At the back of a servo motor, this piece carries the rear bearing, the encoder and two cable receptacles (3,000 a year). From its joint with the housing, rearward positive, it meets a 133 mm bore 11 mm deep, four M4 threads at (±65, ±42) and a 4 mm dowel at (-42, 65); a 25 x 52 x 15 bearing lies from -10 to 5 mm and must slide under 400 N of springs that need 3 mm behind it, and the winding's resin fills radii 33.6 to 60.7 mm up to 6.6 mm. Three phase pins and a header stand rearward on a 55.7 mm radius at -71°, -41°, -11° and -86°, the encoder's support rests at (±45, 16) at 16 mm, an M3 screw holds the phase pins' plug, which has an 8 mm tower round each pin, at 17 mm and -56° on the pins' radius, an M4 screw holds the motor's earth lug at 17 mm and 4° on a 55 mm radius, receptacles 25.8 mm square sit 75 mm above the axis at x = ±20, 25 mm back, a cover closes a 128 mm bore at 42 mm, and dust must stay out.

The bearing lies at the same depth as the end of the winding, so its hub, 62 mm across, reaches forward inside the ring of resin. A floor 3.5 mm thick then begins at 8 mm, 1.4 mm clear of the resin. Four 11 mm holes let the pins and the header through, so no wire is fixed to both sides.

The bell is gravity die-cast in A356, with a slide for the receptacle seats and their 18 mm wire passages. Joint, bearing bore and cover face are turned.

The bearing bore has 0.02 mm of play, so the ring slides, and a groove takes an O-ring that keeps it from creeping.

The foot follows the housing's square outline. Above it the body's corners are slanted, which leaves the four screw heads free. Two M5 threads in the foot take jacking screws, because the spigot's O-ring holds the bell in place.

The model, in CadQuery:

```python
"""Rear bell."""

import cadquery as cq
from math import atan2, cos, degrees, hypot, radians, sin, tan

FLANGE = 142
SCREW_X, SCREW_Y = 65, 42                               # bell screws, in the housing's ribs
WEB_T = 3.5
STOCK = 1.2
HOUSING_AT, HOUSING_L = 14, 210
HALF, RELIEF, RIB_CORNER, RELIEF_CORNER = 70, 47.5, 5, 6
GROOVE_FROM, GROOVE_TO, GROOVE_DEPTH = 16, 20, 1.5
STEP_AT, STEP_DEPTH = 35, 0.8
SPIGOT_BORE = 133
SPIGOT_L, SPIGOT_PLAY = 9.5, 0.07
ORING_GROOVE_W = 2.65
ORING_GROOVE_DEPTH = 1.5
SPIGOT_GROOVE_AT = 3.5
DOWEL_D = 4
M3_DEPTH = 7.5
REAR_AT = HOUSING_AT + HOUSING_L
FOOT_T, REAR_L = 8, 42
TOP_PAD, SIDE_PAD, CHAMFER_SUM = 37, 33.5, 100          # the slanted faces lie at x + y = CHAMFER_SUM
BODY_DRAFT = 1
SEAT_W, SEAT_TOP = 28, 75
ROOM_BORE, REAR_SPIGOT_BORE, REAR_HUB_D = 128, 123, 62
SHAFT_HOLE, WIRE_HOLE, WIRE_MOUTH, PLUG_HOLE = 26, 18, 19.5, 11   # the wires' holes are countersunk
REAR_CBORE, REAR_CBORE_DEPTH = 7.5, 4.2
POST_X, POST_Y, POST_D, POST_TOP = 45, 16, 7.5, 16      # carry the encoder's support
EARTH_R, EARTH_ANGLE, EARTH_D, EARTH_TOP = 55, 4, 9, 17    # the boss for the phase plug is as high
JACK_THREAD = 5                                         # two screws in these threads push the bell off its O-ring
COVER_PILOT_L = 6.5
COVER_SCREW_X = 64
COVER_SCREW_Y = 27
REAR_BEARING, REAR_BEARING_AT = (25, 52, 15), 214
SEAT_PLAY = 0.02
SPRING_ROOM = 3
CREEP_GROOVE_D = 54.5
CREEP_GROOVE_W = 2
CREEP_AT = 221
TEETH = 12
HALF_PITCH = 180 / TEETH
WIRE_PITCH = 1.92
LAYERS = (10, 8, 6)
FIRST_TURN, INNER_LAYER = 37.35, 6.8
END_LEAD = (FIRST_TURN + (LAYERS[0] - 1) * WIRE_PITCH, -INNER_LAYER - 2 * WIRE_PITCH)
TERMINAL_TEETH = (10, 11, 0)
CONNECTOR_X = 20
CONNECTOR_AT = 249
BASE_PITCH = 19.8
BASE_THREAD = 2.5
TAP_DRILL = {2.5: 2.05, 3: 2.5, 4: 3.3, 5: 4.2, 10: 8.5}
PITCH = {2.5: 0.45, 3: 0.5, 4: 0.7, 5: 0.8, 10: 1.5}


def polar(r, angle):
    return r * cos(radians(angle)), r * sin(radians(angle))


def turned(point, angle):
    """The point (x, y, ...) turned about z."""
    c, s = polar(1, angle)
    return (point[0] * c - point[1] * s, point[0] * s + point[1] * c, *point[2:])


def four(x, y):
    return [(x, y), (-x, y), (-x, -y), (x, -y)]


def lean(depth, draft):
    return depth * tan(radians(draft))


def symmetric(quarter):
    """A whole outline from its corners in the first quadrant."""
    half = [*quarter, *((-p[0], *p[1:]) for p in reversed(quarter))]
    return [*half, *((p[0], -p[1], *p[2:]) for p in reversed(half))]


def outline(corners, workplane):
    """A pending wire through corners (x, y) or (x, y, radius)."""
    face = cq.Face.makeFromWires(cq.Wire.makePolygon([cq.Vector(*c[:2]) for c in corners], close=True))
    for radius in sorted({c[2] for c in corners if len(c) > 2}):
        spots = [cq.Vector(*c[:2]) for c in corners if c[2:] == (radius,)]
        face = face.fillet2D(radius, [v for v in face.Vertices() if any((v.Center() - s).Length < 1e-4 for s in spots)])
    return workplane.newObject([face.outerWire().moved(workplane.plane.location)]).toPending()


def turning(*corners):
    """A half section (radius, z) revolved about z."""
    return outline(corners, cq.Workplane("XZ")).revolve(360, (0, 0, 0), (0, 1, 0))


def drill_depth(d, thread_l):
    return thread_l + 3 * PITCH[d]


def tapped(d, thread_l):
    """The room of a blind tapped hole, from z = 0 downward."""
    core, deep = TAP_DRILL[d] / 2, drill_depth(d, thread_l)
    return turning((0, 0), (d / 2, 0), (d / 2, -thread_l), (core, -thread_l), (core, -deep), (0, -deep - lean(core, 20))).val()


REAR_SCREWS = four(SCREW_X, SCREW_Y)
COVER_SCREWS = four(COVER_SCREW_X, COVER_SCREW_Y)
BASE_SCREWS = four(BASE_PITCH / 2, BASE_PITCH / 2)
POSTS = [(POST_X, POST_Y), (-POST_X, POST_Y)]
JACKS, DOWEL = [(SCREW_Y, SCREW_X), (-SCREW_Y, -SCREW_X)], (-SCREW_Y, SCREW_X)
EARTH = polar(EARTH_R, EARTH_ANGLE)
TOOTH_ANGLES = [2 * HALF_PITCH * k for k in range(TEETH)]
PHASE_LEADS = [turned(END_LEAD, TOOTH_ANGLES[k]) for k in TERMINAL_TEETH]
TERMINAL_R, TERMINAL_ANGLE = hypot(*END_LEAD), degrees(atan2(*PHASE_LEADS[0][::-1]))
HEADER_ANGLE = TERMINAL_ANGLE - HALF_PITCH
HEADER, PLUG_BOSS = polar(TERMINAL_R, HEADER_ANGLE), polar(TERMINAL_R, TERMINAL_ANGLE + HALF_PITCH)
PLUG_HOLES = [*PHASE_LEADS, HEADER]
SPIGOT_R = (SPIGOT_BORE - SPIGOT_PLAY) / 2
GROOVE_R = SPIGOT_BORE / 2 - ORING_GROOVE_DEPTH
CROSS = [(HALF, RELIEF, RIB_CORNER), (RELIEF, RELIEF, RELIEF_CORNER), (RELIEF, HALF, RIB_CORNER)]
SIDE_GROOVES = [(HALF, GROOVE_FROM - 1, 0.6), (HALF - GROOVE_DEPTH, GROOVE_FROM + 0.5, 0.6), (HALF - GROOVE_DEPTH, GROOVE_TO - 0.5, 0.6),
                (HALF - STEP_DEPTH, GROOVE_TO + 0.3, 0.6), (HALF - STEP_DEPTH, STEP_AT - 0.8, 0.6), (HALF, STEP_AT, 0.6)]
HOUSING_OUTLINE = symmetric(SIDE_GROOVES + CROSS)
REAR_OUTLINE = symmetric([(HALF, SIDE_PAD, 3), (CHAMFER_SUM - SIDE_PAD - 1.5, SIDE_PAD + 1.5, 1.5), (TOP_PAD, CHAMFER_SUM - TOP_PAD, 1.5), (TOP_PAD, HALF, 2.5)])


def spigot(face, way, length, groove_at, r, groove_r):
    """Corners of a turned spigot, from its shoulder at z = face to its tip, with O-ring groove and lead-in."""
    steps = [(r, 0), (r, groove_at), (groove_r, groove_at), (groove_r, groove_at + ORING_GROOVE_W), (r, groove_at + ORING_GROOVE_W), (r, length - 0.6), (r - 0.6, length)]
    return [(radius, face + way * z) for radius, z in steps]


SEAT_Z = CONNECTOR_AT - REAR_AT
SEATS = [cq.Plane(origin=(x, SEAT_TOP, SEAT_Z), xDir=(1, 0, 0), normal=(0, 1, 0)) for x in (CONNECTOR_X, -CONNECTOR_X)]
REAR_HUB_AT = REAR_BEARING_AT - REAR_AT - 1
SPRING_FLOOR = REAR_BEARING_AT + REAR_BEARING[2] + SPRING_ROOM - REAR_AT
ROOM_FLOOR = FOOT_T + WEB_T
BOSSES = [*((post, POST_D, POST_TOP) for post in POSTS), (PLUG_BOSS, POST_D, EARTH_TOP), (EARTH, EARTH_D, EARTH_TOP)]


def wire_hole(seat):
    """The cored passage from a connector's seat into the room."""
    return cq.Solid.makeCone(WIRE_HOLE / 2, WIRE_HOLE / 2 - 0.9, 24, seat.toWorldCoords((0, 0, STOCK)), seat.zDir * -1)


def rear_casting():
    """The rear bell as it leaves the die. It parts behind the foot, and a slide forms the connector seats; z = 0 is the joint face."""
    tip, end, seat_r = -SPIGOT_L - STOCK, REAR_L + STOCK, REAR_BEARING[1] / 2 - STOCK
    # the foot carries on the housing's outline
    shrink = 1 - lean(FOOT_T + STOCK, 2) / HALF
    foot = cq.Solid.makeLoft([
        outline([tuple(v * shrink for v in c) for c in HOUSING_OUTLINE], cq.Workplane(origin=(0, 0, -STOCK))).val(),
        outline(HOUSING_OUTLINE, cq.Workplane(origin=(0, 0, FOOT_T))).val(),
    ], True)
    body = outline(REAR_OUTLINE, cq.Workplane(origin=(0, 0, FOOT_T))).extrude(end - FOOT_T, taper=BODY_DRAFT)
    bell = cq.Workplane(obj=foot).union(body)
    for seat in SEATS:
        side = (SEAT_W + 0.7) / 2
        pad = outline(symmetric([(side, side, 3)]), cq.Workplane(seat).workplane(offset=-8)).extrude(8 + STOCK, taper=2.5)
        bell = bell.union(pad).cut(wire_hole(seat))
    bell = bell.union(turning((0, 0), (HALF - 1.1, 0), (HALF - 1.1, -STOCK), (SPIGOT_R + STOCK + 0.2, -STOCK, 0.8), (SPIGOT_R + STOCK - 0.2, tip),
                              (REAR_HUB_D / 2, tip), (REAR_HUB_D / 2 - 0.1, REAR_HUB_AT - STOCK), (0, REAR_HUB_AT - STOCK)))
    # the hollow over the coil ends, the bearing's bore, and the encoder's room
    bell = bell.cut(turning((REAR_SPIGOT_BORE / 2 + 0.8, tip), (REAR_SPIGOT_BORE / 2, FOOT_T, 1.5), (REAR_HUB_D / 2 + 0.7, FOOT_T, 1), (REAR_HUB_D / 2, tip)))
    bell = bell.cut(turning((0, REAR_HUB_AT - STOCK), (seat_r + 0.35, REAR_HUB_AT - STOCK), (seat_r - 0.35, SPRING_FLOOR - STOCK, 1), (SHAFT_HOLE / 2 + 0.1, SPRING_FLOOR - STOCK), (SHAFT_HOLE / 2, FOOT_T),
                            (SHAFT_HOLE / 2 + 0.3, ROOM_FLOOR), (ROOM_BORE / 2 - 2, ROOM_FLOOR, 2), (ROOM_BORE / 2 - 1, end), (0, end)))
    bell = bell.union(
        cq.Workplane(origin=(0, 0, ROOM_FLOOR - 0.5))
        .polarArray(46, EARTH_ANGLE, 360, 6)
        .rect(36, 2.7)
        .extrude(3.5, taper=4)
    )
    for (x, y), d, top in BOSSES:
        bell = bell.union(cq.Workplane(obj=cq.Solid.makeCone(
            d / 2 + lean(top - FOOT_T, 2.5), d / 2, top + STOCK - FOOT_T - 1, cq.Vector(x, y, FOOT_T + 1), cq.Vector(0, 0, 1))))
    return bell


seat_r, room_r, pilot_end = (REAR_BEARING[1] + SEAT_PLAY) / 2, ROOM_BORE / 2, REAR_L - COVER_PILOT_L - 0.5
creep = [CREEP_AT - REAR_AT + side * CREEP_GROOVE_W / 2 for side in (-1, 1)]
bell = rear_casting()
# joint face, spigot and bearing seat
bell = bell.cut(turning((FLANGE, 0), *spigot(0, -1, SPIGOT_L, SPIGOT_GROOVE_AT, SPIGOT_R, GROOVE_R), (REAR_HUB_D / 2 + 3, -SPIGOT_L), (REAR_HUB_D / 2 + 3, REAR_HUB_AT),
                        (seat_r + 0.7, REAR_HUB_AT), (seat_r, REAR_HUB_AT + 0.7), (seat_r, creep[0]), (CREEP_GROOVE_D / 2, creep[0]), (CREEP_GROOVE_D / 2, creep[1]),
                        (seat_r, creep[1]), (seat_r, SPRING_FLOOR), (0, SPRING_FLOOR), (0, -20), (FLANGE, -20)))
# face and bore for the cover
bell = bell.cut(turning((0, pilot_end), (room_r, pilot_end), (room_r, REAR_L - 1.2), (room_r + 0.6, REAR_L), (FLANGE, REAR_L), (FLANGE, REAR_L + 5), (0, REAR_L + 5)))
cover_thread = tapped(3, M3_DEPTH)
bell = bell.cut(cq.Workplane(origin=(0, 0, REAR_L)).pushPoints(COVER_SCREWS).eachpoint(lambda loc: cover_thread.moved(loc), True))
bell = (
    bell.copyWorkplane(cq.Workplane(origin=(0, 0, FOOT_T)))
    .pushPoints(REAR_SCREWS).cboreHole(4.5, REAR_CBORE, REAR_CBORE_DEPTH, FOOT_T)
    .pushPoints(JACKS).hole(JACK_THREAD, FOOT_T)
    .pushPoints([DOWEL]).hole(DOWEL_D + 0.2, FOOT_T)
)
# the stator's terminals and header stand through the floor
bell = bell.cut(
    cq.Workplane(origin=(0, 0, FOOT_T + WEB_T / 2))
    .pushPoints(PLUG_HOLES)
    .circle(PLUG_HOLE / 2)
    .extrude(1.5 * WEB_T, both=True)
)
for spot, d, top in BOSSES:
    bell = bell.cut(cq.Workplane(origin=(*spot, top)).circle(d / 2 + 0.5).extrude(2 * STOCK))
    bell = bell.cut(cq.Workplane(origin=(*spot, top)).circle((4 if spot == EARTH else 3) / 2).extrude(FOOT_T - top))
base_thread = tapped(BASE_THREAD, M3_DEPTH)
for seat in SEATS:
    bell = (
        bell.cut(cq.Workplane(seat).rect(SEAT_W + 2, SEAT_W + 2).extrude(2 * STOCK))
        .cut(cq.Solid.makeCone(WIRE_MOUTH / 2, 0, WIRE_MOUTH / 2, seat.origin, seat.zDir * -1))
        .cut(cq.Workplane(seat).pushPoints(BASE_SCREWS).eachpoint(lambda loc: base_thread.moved(loc), True))
    )

result = bell
```
